A walking toy carries its 9 V battery on the floor of its body, and that floor also ties the two side walls. Measure from the floor's middle, x to the right, y to the rear.

- Walls 3 mm thick, 59 mm apart inside; each has a slot 30 mm long, 3.2 mm wide, centred on y = 0, with nibs 2.7 mm apart.
- Battery, 45 g, lying across: x from -22 to 26.5, y from -4.5 to 22, with its snap reaching x = -24.5.
- A cross board stands behind the battery, y from 22 to 25.
- A hook-and-loop strap, 10 mm wide and 1.5 mm thick, centred on x = 3.5, goes round battery, cross board and floor and closes underneath. It must not wander sideways.
- The feet pass 37 mm in front of and behind the middle.
- Assembled by hand, without glue. 4,000 a year.

A flat plate with slots suits 3 mm MDF cut by laser, and that thickness fits the walls' slots.

Between the walls the plate is 59 mm wide; tabs of 30 mm bring it to 65 mm, flush outside. It is 60 mm deep, so it stands 5 mm out behind the cross board. That overhang holds a notch 12 mm wide and 5 mm deep, in which the strap goes down directly behind the board.

In front of the battery the strap comes up through a slot of 12 x 3 mm, whose rear edge lies on the battery's front face at y = -4.5. Slot and notch give the 10 mm strap 1 mm each side, so it threads easily and cannot wander. The rear edge at 30 mm stays 7 mm clear of the feet. An I-shaped opening, 25 mm long, lies to the left of the strap.

The part in build123d (millimetres):

```python
"""Bottom plate."""

from build123d import *

BOARD = 3
TAB_R = 0.5  # lead-in on the corners of tabs
BODY_INSIDE = 59
INNER_X = BODY_INSIDE / 2
OUTER_X = INNER_X + BOARD
SIDE_DEPTH = 50
BOTTOM_DEPTH, BOTTOM_CORNER, BOTTOM_TAB = 60, 7, 30
HATCH_X, HATCH_LENGTH, HATCH_WIDTH, HATCH_BAR = -18, 22, 8, 14  # I-shaped opening in the bottom plate, sizes
CELL_WIDTH = 26.5
CELL_REAR = SIDE_DEPTH / 2 - BOARD
CELL_FRONT = CELL_REAR - CELL_WIDTH
BAND_X = 3.5
BAND_WIDTH = 10
BAND_SLOT = BAND_WIDTH + 2

with BuildPart() as plate:
    with BuildSketch():
        RectangleRounded(BODY_INSIDE, BOTTOM_DEPTH, BOTTOM_CORNER)
        RectangleRounded(2 * OUTER_X, BOTTOM_TAB, TAB_R)
        with Locations((HATCH_X, 0)):
            Rectangle(HATCH_WIDTH, HATCH_LENGTH, mode=Mode.SUBTRACT)
            with GridLocations(0, HATCH_LENGTH, 1, 2):
                Rectangle(HATCH_BAR, BOARD, mode=Mode.SUBTRACT)
        with Locations((BAND_X, CELL_FRONT - BOARD / 2)):  # the battery strap comes up before the battery and goes down behind the brace
            Rectangle(BAND_SLOT, BOARD, mode=Mode.SUBTRACT)
        with Locations((BAND_X, BOTTOM_DEPTH / 2)):
            Rectangle(BAND_SLOT, BOTTOM_DEPTH - SIDE_DEPTH, mode=Mode.SUBTRACT)
    extrude(amount=BOARD)

result = plate.part
```
